- Job: fill the end of a quartz plasma tube, shield its rubber seal from the glow, and throttle the gas that passes.
- Two per unit, one at each end; 600 a year.
- Datum: the floor of the metal socket in which the tube ends.
- Socket floor: thread M10 × 0.75, only 4 mm deep at one end of the unit, where nothing may stand out beyond it.
- Tube: bore 26, starts 0.5 from the floor and may shift by that much.
- Seal: outside the tube, from 2.5 to 5.8.
- RF coil round the tube: begins at 14; stay 5 clear of it.
- Gas: 12 sccm of air; the tube should hold about 0.4 mbar above a well pumped chamber.
- Oxygen plasma of about 20 W touches it. It must be earthed through the socket, and come out for yearly inspection with access from the tube's side only.

Oxygen plasma attacks most things that are not already oxides. I turn the liner from 6061 and hard anodise it, but leave thread and shoulder bare, because they earth it.

The body is 25 mm in diameter, 0.5 clear of the tube all round, and 8.5 long. That passes the seal by 2.7 mm and stops 5.5 short of the coil.

The gas hole is 2.2 mm over a land of 1 mm. It conducts roughly 0.5 l/s, and 12 sccm is 0.2 mbar l/s, so the tube holds about 0.4 mbar. Behind the land the bore opens to 6 mm, so that only the short hole throttles.

The M10 × 0.75 stub is 4 mm long and ends flush at the shallow socket. A relief of 8.8 × 1.3 mm behind the shoulder lets it seat fully. Two blind holes of 2.5 mm, 16 apart, take a pin spanner from the tube's side. One shape serves both ends.

The model, in OpenSCAD:

```openscad
// End liner.

$fn = 96;

EDGE = 0.4;
KF_RECESS_DEEP = 2.5;
TUBE_BORE = 26;
TUBE_Y = 7;
TUBE_PLAY = 0.5;
FRONT_FLOOR = TUBE_Y - TUBE_PLAY;
LINER_D = TUBE_BORE - 1;  // a liner fills each end of the tube, and keeps the glow from the steel and the seals
LINER_L = 8.5;
LINER_THREAD = 10;  // M10 x 0.75
LINER_STUB = FRONT_FLOOR - KF_RECESS_DEEP;
LINER_RELIEF = 1.3;
LINER_NECK = 8.8;
LINER_PINS = 16;  // for a pin spanner
LINER_PIN_D = 2.5;
LINER_PIN_DEEP = 2.5;
APERTURE = 2.2;  // at 12 sccm it holds 0.4 mbar in the tube over a pumped chamber
APERTURE_L = 1;
LINER_BORE = 6;

eps = 0.01;

r = LINER_D / 2;
stub = LINER_THREAD / 2;
neck = LINER_NECK / 2;
land = LINER_L - APERTURE_L;

module liner() {
    difference() {
        rotate_extrude()
            polygon([
                [LINER_BORE / 2, -LINER_STUB], [stub - EDGE, -LINER_STUB], [stub, EDGE - LINER_STUB],
                [stub, -LINER_RELIEF], [neck, -LINER_RELIEF], [neck, 0],
                [r - EDGE, 0], [r, EDGE], [r, LINER_L - EDGE], [r - EDGE, LINER_L],
                [APERTURE / 2, LINER_L], [APERTURE / 2, land],
                [LINER_BORE / 2, land - 0.3 * (LINER_BORE - APERTURE)]
            ]);
        for (y = [-LINER_PINS / 2, LINER_PINS / 2])
            translate([0, y, LINER_L - LINER_PIN_DEEP])
                cylinder(d = LINER_PIN_D, h = LINER_PIN_DEEP + eps);
    }
}

liner();
```
